Base of an external-rotor fan motor, for stator, bearings and wiring. In mm: z from the mounting face, (x, y) from the axis, seen from the rotor side.
- Machine cover: four M4 screws on a 58 circle, at 45° to x, reaching z 6. Nothing below z 0.
- Two steel bearings, 22 × 7, at z 13–20 and 53–60. A 27 N preload pushes their outer rings together.
- Stator: bore 27, z 30–52, air gap 0.25; coil end, 63.6 across, down to z 14.8. Its 11.4 spout at (0, −23.5) reaches z 5.5.
- Rotor: above the base, down to z 19.6 after a knock; its 8 shaft runs through both bearings, down to z 10.1.
- Closing cap: 91.5 across, z 0.3–1.8, with 9.5 holes for bosses round the four cover screws; M4 at (0, ±36.5), seated at z 7.
- Earth lug: M4 at (0, 23.5), z 7.
- Lead, under 7 across: leaves along x at y −6, z 7.3. Its clip, M4 at (37.5, 5), z 11.5, takes 30 N.
- −20 to 60 °C, oil mist. 20,000 a year.

Two bearings and a stator need one axis, with room for wiring beneath. At 20,000 a year that is a die casting in A380: a dish, open downward, with a tube rising to 60.5. All three seats are turned in one chucking, because any offset comes out of the 0.25 air gap.

The bearings press into 21.985 bores, against shoulders at z 20 and 53. Aluminium outgrows steel by about 11e-6 × 22 × 30 = 0.007 per 30 °C, so warm seats lose grip; the preload still holds the rings on their shoulders.

The stator slides on 26.97 and grips 27.03 only over its lowest 6. That foot lies 10 and 17 from the bearings, so it does not squeeze their seats.

The deck, z 11.5–14, clears the coil end by 0.8. Bosses give the cover screws 8 of thread. The clip's boss rises to 17.5 for 6 of thread, 2.1 below the knocked rotor. The lead's notch flares at 30°, which keeps sharp edges off it.

CAD program (CadQuery, mm):

```python
"""Flange."""

from math import hypot, radians, tan
import cadquery as cq

DRAFT_OUT, DRAFT_IN, DRAFT_CORE = 1.5, 3, 2
CAST_WALL, CAST_FILLET, STOCK = 2.5, 1, 0.5
STACK_Z = 30
STATOR_BORE_R = 13.5
CHAMFER = 0.5
BEARING_D = 22
BEARING_W = 7
BEARING_Z, SEAT_D = (13, 53), BEARING_D - 0.015
PLASTIC = 1.2
SPLICE_R = 23.5
SPOUT_D = 9
SPOUT_PLAY = 0.4
FLANGE_R = 47.5
DECK_Z, HUB_R, TUBE_R, TUBE_H = 11.5, 15, 14.5, 60.5
DECK_TOP = DECK_Z + CAST_WALL
STATOR_PLAY, STATOR_GRIP, KNURL_L = 0.03, 0.03, 6  # the stator slides on the tube and grips only its foot, far from both bearings
MOUTH_R, MOUTH_H, BEARING_STOP_R, WAIST_Z = 12, 12, 10, 36.5
MOUNT_CIRCLE_R, SCREW_D, SCREW_BOSS_D, MOUNT_THREAD, MOUNT_DRILL = 29, 4, 8.5, 8, 10.5  # 4 x M4 (ISO 261) on a 58 circle
MOUNTS = (MOUNT_CIRCLE_R, 45, 360, 4)  # radius, start angle, angle, count
TAP_DRILL_D, RIB_W = 3.3, 2
BOSS_Z = 7
LEAD_Y, CLAMP_X, CLAMP_BOSS_TOP = -6, 37.5, 17.5
EXIT_X, EXIT_FLARE = 45.5, 30  # the lead's way bells out, so that no sharp edge bears on the sleeve
REBATE_R = 46
REBATE_H = 1.8
CAP_SCREW_R = 36.5
LEAD_D = 7
BAND_D = 6  # squeezes the sleeve
BAND_W = 10
BAND_T = 1.2
BAND_REACH = 11
EARTH_AT, SPOUT_AT, CLAMP_AT = (0, SPLICE_R), (0, -SPLICE_R), (CLAMP_X, LEAD_Y + BAND_REACH)
CAP_SCREWS = (0, CAP_SCREW_R), (0, -CAP_SCREW_R)
LEAD_Z = DECK_Z - BAND_T - BAND_D / 2


def lean(height, draft):
    return height * tan(radians(draft))


def revolved(*corners):
    """A half section, revolved, from corners (r, z) or (r, z, fillet radius)."""
    points = [c[:2] for c in corners]
    half = cq.Sketch().polygon([*points, points[0]])
    for r, z, radius in (c for c in corners if len(c) == 3):
        half = half.vertices(cq.selectors.NearestToPointSelector((r, z, 0))).fillet(radius).reset()
    return cq.Workplane("XZ").placeSketch(half).revolve(360, (0, 0, 0), (0, 1, 0))


def lead_outline(x, half_width):
    """The outline of the lead's way at x: round above, open below."""
    depth = DECK_Z + STOCK
    foot = half_width + lean(depth, DRAFT_IN)
    return (
        cq.Workplane(cq.Plane((x, LEAD_Y, LEAD_Z), (0, 1, 0), (1, 0, 0)))
        .moveTo(half_width, 0)
        .threePointArc((0, half_width), (-half_width, 0))
        .lineTo(-foot, -depth)
        .lineTo(foot, -depth)
        .close()
    )


def is_root(edge):
    """Whether an edge is the root of a boss or a rib on the deck."""
    middle = edge.positionAt(0.5)
    return (
        min(abs(middle.z - z) for z in (DECK_Z, DECK_TOP)) < 0.1
        and edge.Length() < 4 * SCREW_BOSS_D
        and hypot(middle.x, middle.y) < CLAMP_X + BAND_W / 2
    )


def make_flange_casting():
    """A dish, open toward the mounting face, that houses the wiring and carries the bearing tube."""
    depth, room, seat = DECK_Z + STOCK, DECK_Z - REBATE_H, BEARING_D / 2 - STOCK
    low, high = BEARING_Z[0] + BEARING_W - STOCK, BEARING_Z[1] + STOCK
    core = lean(BEARING_W, DRAFT_CORE)
    casting = revolved(
        (FLANGE_R + STOCK + lean(depth, DRAFT_OUT), DECK_TOP), (FLANGE_R + STOCK, -STOCK),
        (REBATE_R + lean(REBATE_H + STOCK, 2 * DRAFT_IN), -STOCK), (REBATE_R, REBATE_H), (FLANGE_R - CAST_WALL, REBATE_H),
        (FLANGE_R - CAST_WALL - lean(room, DRAFT_IN), DECK_Z, CAST_FILLET),
        (HUB_R + lean(room, DRAFT_IN), DECK_Z, CAST_FILLET), (HUB_R, REBATE_H),
        (MOUTH_R + lean(room, DRAFT_IN), REBATE_H), (MOUTH_R, MOUTH_H), (seat + core, MOUTH_H),
        (seat, low), (BEARING_STOP_R, low), (BEARING_STOP_R - lean(WAIST_Z - low, DRAFT_CORE), WAIST_Z), (BEARING_STOP_R, high),
        (seat, high), (seat + core, TUBE_H + STOCK), (STATOR_BORE_R + STOCK / 2, TUBE_H + STOCK),
        (STATOR_BORE_R + 1.5 * STOCK, STACK_Z + STOCK), (TUBE_R, STACK_Z + STOCK),
        (TUBE_R + lean(STACK_Z - DECK_TOP, DRAFT_OUT), DECK_TOP, CAST_FILLET))

    # mounting bosses
    casting = casting.union(
        cq.Workplane("XY", origin=(0, 0, -STOCK))
        .polarArray(*MOUNTS)
        .circle(SCREW_BOSS_D / 2)
        .extrude(depth, taper=-DRAFT_CORE)
    )

    # ribs from the bosses to the rim
    rib_top = RIB_W / 2 + lean(room, DRAFT_CORE)
    rib = (
        cq.Workplane("YZ", origin=(MOUNT_CIRCLE_R, 0, REBATE_H))
        .polyline([(-RIB_W / 2, 0), (RIB_W / 2, 0), (rib_top, room), (-rib_top, room)])
        .close()
        .extrude(FLANGE_R - MOUNT_CIRCLE_R - CAST_WALL / 2)
    )
    for angle in (45, 135, 225, 315):
        casting = casting.union(rib.rotate((0, 0, 0), (0, 0, 1), angle))

    casting = casting.union(
        cq.Workplane("XY", origin=(0, 0, BOSS_Z))
        .pushPoints([EARTH_AT, *CAP_SCREWS])
        .circle(SCREW_BOSS_D / 2)
        .extrude(DECK_Z - BOSS_Z, taper=-DRAFT_IN)
    )
    casting = casting.union(
        cq.Workplane("XY", origin=(*CLAMP_AT, DECK_TOP))
        .circle(SCREW_BOSS_D / 2)
        .extrude(CLAMP_BOSS_TOP - DECK_TOP, taper=DRAFT_IN)
    )
    casting = casting.edges().filter(is_root).fillet(CAST_FILLET / 2)

    # the lead's way through the rim
    flare_l = 2 * CAST_WALL
    flare = cq.Solid.makeLoft(
        [
            lead_outline(EXIT_X, LEAD_D / 2).val(),
            lead_outline(EXIT_X + flare_l, LEAD_D / 2 + lean(flare_l, EXIT_FLARE)).val(),
        ],
        True,
    )
    casting = casting.cut(lead_outline(CLAMP_X, LEAD_D / 2).extrude(EXIT_X - CLAMP_X))
    casting = casting.cut(cq.Workplane(obj=flare))

    return casting.cut(
        cq.Workplane("XY", origin=(*SPOUT_AT, DECK_Z))
        .circle(SPOUT_D / 2 + PLASTIC + SPOUT_PLAY)
        .extrude(CAST_WALL, taper=-2 * DRAFT_IN)
    )


def tube_line():
    """The turned outside of the tube: the stator's guide, its seat (knurled, drawn smooth) and its shoulder."""
    guide, seat = STATOR_BORE_R - STATOR_PLAY / 2, STATOR_BORE_R + STATOR_GRIP / 2
    return [(guide - CHAMFER, TUBE_H), (guide, TUBE_H - CHAMFER), (guide, STACK_Z + KNURL_L + CHAMFER), (seat, STACK_Z + KNURL_L - CHAMFER),
            (seat, STACK_Z), (HUB_R, STACK_Z)]


def is_seat_mouth(edge):
    """Whether an edge is the open end of a bearing seat."""
    return (
        edge.geomType() == "CIRCLE"
        and abs(edge.radius() - SEAT_D / 2) < 0.001
        and min(abs(edge.Center().z - z) for z in (MOUTH_H, TUBE_H)) < 0.01
    )


flange = (
    make_flange_casting()
    .intersect(cq.Workplane("XY").circle(FLANGE_R).extrude(TUBE_H))
    .cut(revolved(*tube_line(), (HUB_R, TUBE_H)))
    # seats for two 608 bearings
    .cut(cq.Workplane("XY").circle(SEAT_D / 2).extrude(BEARING_Z[0] + BEARING_W))
    .cut(cq.Workplane("XY", origin=(0, 0, BEARING_Z[1])).circle(SEAT_D / 2).extrude(TUBE_H))
)
flange = flange.edges().filter(is_seat_mouth).chamfer(CHAMFER)
flange = (
    flange
    .cut(cq.Workplane("XY").polarArray(*MOUNTS).circle(SCREW_D / 2).extrude(MOUNT_THREAD))
    .cut(cq.Workplane("XY").polarArray(*MOUNTS).circle(TAP_DRILL_D / 2).extrude(MOUNT_DRILL))
    .cut(cq.Workplane("XY").pushPoints([EARTH_AT, CLAMP_AT, *CAP_SCREWS]).circle(SCREW_D / 2).extrude(TUBE_H))
)

result = flange
```
